- A spacer on the leg of a small robot figurine. It sets the leg's length while the leg is soldered to the hip, and stays in view as a ribbed thigh.
- Datum: upper face of the leg's motor core, on the shaft axis.
- Shaft: 2 mm steel, running through.
- Upper stop: the lower edge of a steel plate, 8.45 mm above the datum. The plate lies behind the shaft, from 1.0 to 2.5 mm off its axis.
- Windings surround the shaft for the first 2.2 mm and leave a radius of 2.3 mm free.
- From about 4 mm above the datum upward, a steel flange lies in front of the shaft; its back face is 2.0 mm off the axis.
- Load: hand pressure during soldering only; afterwards the shaft carries the leg.
- It must not slide or rattle later. Indoor handling.
- 40 a year.

A turned tube would space the leg as well, but it wouldn't be ribbed. A close coil of soft iron wire does both jobs, and the wire bender makes it without tooling.

Wire of 0.8 mm wound to 2.06 mm inside slips over the shaft with almost no play. Nine turns at 0.85 mm pitch rise 7.65 mm; with the wire's own thickness that makes the 8.45 mm asked for. The turns lie only 0.05 mm apart, so firm pressure can close the coil by at most 0.45 mm. The leg should be held lightly while the solder sets.

Outside, the coil has a radius of 1.83 mm and passes between the windings, and behind the flange with 0.17 mm to spare. Both ends finish at the back in straight tails of 0.8 mm, which stay within 2.0 mm of the axis. The last turn therefore meets the plate's edge. The coil is blackened against rust, except at its upper end, which stays bare so that solder can fix it to the shaft.

The part in CadQuery (millimetres):

```python
"""Thigh coil.

The origin is the lower tip of the leg's shaft, 25 mm below the core's upper face; z points up the shaft and y to the back.
"""

import math

import cadquery as cq

TIE_WIRE = 0.8  # soft iron
BOND = 0.03  # glue or solder line, and the slack of a wire wound on a shaft
LEG_SHAFT_D = 2
CORE_Z = 15
LAMINATIONS = 20
LAMINATION_T = 0.5
CORE_H = LAMINATIONS * LAMINATION_T
WIRE_TAIL = 0.8
THIGH_R, THIGH_TURNS, THIGH_PITCH = (LEG_SHAFT_D + TIE_WIRE) / 2 + BOND, 9, 0.85  # a close coil between core and hip plate sets the leg's length


def leg_coil(radius, z, turns, pitch):
    """Iron wire wound up a leg, about the shaft's axis; both ends lie at the back."""
    start = cq.Vector(WIRE_TAIL, radius, z)
    heading = cq.Vector(-1, 0, 0)
    count = 12 * turns
    points = []
    for k in range(count + 1):
        a = 2 * math.pi * turns * k / count
        points.append(cq.Vector(-radius * math.sin(a), radius * math.cos(a), z + pitch * turns * k / count))

    path = cq.Wire.assembleEdges(
        [
            cq.Edge.makeLine(start, points[0]),
            cq.Edge.makeSpline(points, tangents=[heading, heading], scale=False),
            cq.Edge.makeLine(points[-1], points[-1] + heading * WIRE_TAIL),
        ]
    )
    return (
        cq.Workplane(cq.Plane(origin=start, xDir=(0, -1, 0), normal=heading))
        .circle(TIE_WIRE / 2)
        .sweep(path, transition="transformed")
    )


result = leg_coil(THIGH_R, CORE_Z + CORE_H + TIE_WIRE / 2, THIGH_TURNS, THIGH_PITCH)
```
